A floor robot looks ahead through its bumper with two cameras and two line lasers. This part closes the opening in front of them.

- It sits in a flat recess in the bumper's face, 112.4 x 38.4 mm with 3 mm corners and 1.1 mm deep. The recess floor is the datum.
- The opening in that floor is 74 x 27 mm, centred 0.5 mm above the recess's middle.
- The cameras are 9 mm to each side of the middle, 9 mm across. The lasers are 28 mm to each side, 5 mm across.
- The lenses come as near as 1.9 mm behind the datum when the bumper is struck.
- The bumper's lips, 3.1 mm ahead of the datum, must meet a wall first. The robot weighs 5 kg and drives at 0.3 m/s.
- It must pass the sensors' light, look glossy black, and bear household cleaning.
- 300,000 are needed a year.

The sensors need a clear, flat pane that survives knocks, so I mould it in polycarbonate, in a dark grade that passes their light. The gate is on the lower long edge, outside the view.

The pane is 112 x 38 mm, which leaves 0.2 mm all round in the recess. Around the opening it rests on 19 mm at each end and at least 5 mm above and below, enough for a band of adhesive. The back is plain, so nothing comes nearer to the lenses.

The pane is 1.2 mm thick. A frame on its face, raised by 0.5 mm, surrounds a 41 x 19 mm field for the cameras. The lasers pass through the frame where it is flat, 1.7 mm thick in all. Its face is therefore 1.4 mm behind the bumper's lips, which take the knocks.

CAD program (CadQuery, mm):

```python
"""Front window. Its back lies on z = 0, the recess's floor, about the recess's middle; z runs ahead and y up.
FRONT_PANE_Z holds the heights of its long edges above the room's floor, and only their difference counts here."""

import cadquery as cq

FRONT_PANE_Y, FRONT_PANE_Z = 56, (36, 74)


def oblong(length, width, r):
    return cq.Sketch().rect(length, width).vertices().fillet(r).reset()


z0, z1 = FRONT_PANE_Z
pane = cq.Workplane("XY").placeSketch(oblong(2 * FRONT_PANE_Y, z1 - z0, 2.8)).extrude(1.2)

# frame round the cameras
frame = cq.Workplane("XY", origin=(0, 0, 1.2)).placeSketch(oblong(74, 27, 4)).extrude(0.5)
opening = cq.Workplane("XY", origin=(0, 0, 1.2)).placeSketch(oblong(41, 19, 2.5)).extrude(0.5)

result = pane.union(frame.cut(opening))
```
